The end cover of a low mobile robot closes the end and rounds both corners. Datum: x from the centre plane, positive to the right as one faces this end from outside, y from the robot's middle toward this end, z from the ground.

- Fix to leaning posts with M4 threads at x ±194, z 36 and 169. Their faces lie at y 472 at z 24 and lean inward by 1.5°.
- Meet the side covers at y 354. Stay above z 20, below an upper cover at z 274, and within y 480. One of the upper cover's screw heads, 7.6 mm across, hangs to z 271.8 at x 220, y 420.
- Show the charging contacts: 146 x 57 mm, centred at x 0, z 143.
- Clear a bumper 352 mm wide that reaches up to z 45.
- A scanner, 50 mm square and turned 45°, stands at x 256, y 406, from z 174 to 262. Its guard, at z 203 to 211, is 66 mm wide and reaches 8 mm past its outer face, with the outer corners rounded to 11 mm. From z 220 to 260 the end wall must stay within y 410.
- Come off endways for service, with scanner and upper cover in place.
- 300 a year; little money for tools.

At 300 a year, with little money for tools, a cover this large suits vacuum forming: 3 mm ABS over a one-sided mould. The 3 mm is the formed wall; the sheet thins as it is drawn, so it must start thicker. The section narrows all the way up. A skirt leaning 1.5° leads over a shoulder to a set-back waist, so nothing locks onto the mould.

The waist stands at y 410 and leans inward, which keeps the end wall almost out of the scanner's view. The top edge ends at z 273, 1 mm under the upper cover, so the shell slides out below it. The screw head under that cover hangs lower than this edge, but passes through the scanner's opening.

Openings are routed after forming. The contact window is 152 x 60 mm, and the bumper notch is 356 mm wide and reaches z 46. Above z 179 one corner is cut away round the scanner. A second cut, 50 mm wide, continues that opening toward the side cover, so the shell passes the scanner as it is drawn off. The scanner's guard reaches x 298, past this cut, but stands 6 mm above the shoulder there. Four 4.5 mm holes take the screws.

CAD program (build123d, mm):

```python
"""Near shell. This end lies toward -y here: the brief's y is the program's -y; x and z are the same."""

import math
from functools import cache
from build123d import *

LENGTH = 950
WIDTH = 650
CORNER_R = 120
CORNER_X, CORNER_Y = WIDTH / 2 - CORNER_R, LENGTH / 2 - CORNER_R
WALL = 3  # formed ABS
DRAFT = 1.5
LEAN = math.tan(math.radians(DRAFT))
SKIRT_Z = 24
SHOULDER_Z = 187
WAIST_Z = 207
BAND_Z = 274
WAIST_R, SHOULDER_FILLET, COVE = 55, 10, 16
SEAM_Y, SEAM = 265, 1  # SEAM is the gap under the upper cover; SEAM_Y is only a default, not used for this cover
SKIRT_SCREW_X, SKIRT_SCREW_Z = 194, (36, 169)
CHARGE_W = 152
CHARGE_H = 60
CHARGE_Z = 143
NOTCH_W = 356
NOTCH_Z = 46
ROUTED_R = 3.5
POST_TOP = 179
LIDAR_W = 50
LIDAR_CUT_W, LIDAR_CUT_OUT, LIDAR_CUT_R = 74, 108, 14
LIDAR_WAY_X = 292
CLEAR = {3: 3.4, 4: 4.5, 5: 5.5, 6: 6.6, 8: 9}  # ISO 273
X, Y, Z = Vector(1, 0, 0), Vector(0, 1, 0), Vector(0, 0, 1)
CUT = Mode.SUBTRACT


def both(v):
    return -v, v


def put(at, z=Z, x=None):
    """The place at a point, with its own z, and x, along the given ways."""
    return Plane(at, x or (Y if abs(Vector(z).X) > 0.9 else X), z).location


def skirt_r(z):
    return CORNER_R - (z - SKIRT_Z) * LEAN


def on_end(x, z, inset=0):
    """A place on the skirt's near end face; its z points outward."""
    return put((x, -CORNER_Y - skirt_r(z), z), (0, -1, LEAN)) * Pos(0, 0, -inset)


ON_CORNER = Pos(CORNER_X, -CORNER_Y) * Rot(0, 0, 45)  # its -y runs out along the diagonal


def skirt_area(plane, sunk=0, inset=0, past=0):
    """The section of skirt, shoulder and waist, filled in to the corners' centres."""
    slope = (WAIST_Z - SHOULDER_Z) / (skirt_r(SHOULDER_Z) - WAIST_R)
    drop = inset * (math.hypot(1, slope) - slope) + sunk
    low, knee, nook, high = SKIRT_Z - past, SHOULDER_Z - drop, WAIST_Z - drop, BAND_Z - SEAM + past
    with BuildSketch() as area:
        Polygon((0, low), *[(skirt_r(z) - inset - sunk, z) for z in (low, knee)], *[(WAIST_R - inset - (z - WAIST_Z) * LEAN, z) for z in (nook, high)], (0, high), align=None)
        fillet(area.vertices().filter_by_position(Axis.Y, knee - 1, knee + 1), SHOULDER_FILLET - inset)
        fillet(area.vertices().filter_by_position(Axis.Y, nook - 1, nook + 1), COVE + inset)
    return plane * area.face()


def skirt_wall(plane, sunk=0):
    return (skirt_area(plane, sunk) - skirt_area(plane, sunk, WALL)).face()


def across(y):
    return Plane((CORNER_X, y, 0), X, -Y)


@cache
def end_sweep(section, start=SEAM_Y):
    side, corner, end = section(across(-start)), section(across(-CORNER_Y)), section(Plane((CORNER_X, -CORNER_Y, 0), -Y, -X))
    with BuildPart() as p:
        if start < CORNER_Y:
            extrude(side, CORNER_Y - start, dir=-Y)
        revolve(corner, Axis((CORNER_X, -CORNER_Y, 0), -Z), 90)
        extrude(end, CORNER_X, dir=-X)
        mirror(about=Plane.YZ)
    return p.part


def lidar_cut():
    with BuildSketch() as s:
        with Locations(ON_CORNER):
            RectangleRounded(LIDAR_CUT_W, LIDAR_CUT_OUT, LIDAR_CUT_R, align=(Align.CENTER, Align.MAX))
    return s.sketch


def lidar_way():  # the near shell passes the lidar here as it is drawn off
    with BuildSketch() as s:
        with Locations((LIDAR_WAY_X, -CORNER_Y)):
            RectangleRounded(LIDAR_W, 2 * LIDAR_W, LIDAR_CUT_R, align=(Align.MAX, Align.CENTER))
    return s.sketch


def near_openings():
    with BuildSketch(Plane.XZ.offset(LENGTH / 2)) as s:
        with Locations((0, CHARGE_Z)):
            RectangleRounded(CHARGE_W, CHARGE_H, ROUTED_R)
        with Locations((0, NOTCH_Z)):
            RectangleRounded(NOTCH_W, NOTCH_Z - 10, ROUTED_R, align=(Align.CENTER, Align.MAX))
    return s.sketch


NEAR_SHELL_SCREWS = [on_end(x, z) for x in both(SKIRT_SCREW_X) for z in SKIRT_SCREW_Z]


def wall_holes(d, places):
    with Locations(*places):
        Cylinder(d / 2, 2 * WALL + 2, mode=CUT)


start = CORNER_Y
openings = near_openings()
lidar_cuts = [lidar_cut(), lidar_way()]
screws = NEAR_SHELL_SCREWS

blank, corners = end_sweep(skirt_wall, start), [Pos(0, 0, POST_TOP) * cut for cut in lidar_cuts]
with BuildPart() as p:
    add(blank)
    extrude(openings, 12, dir=Y, mode=CUT)
    for corner in corners:
        extrude(corner, BAND_Z - POST_TOP, mode=CUT)
    wall_holes(CLEAR[4], screws)

result = p.part
```
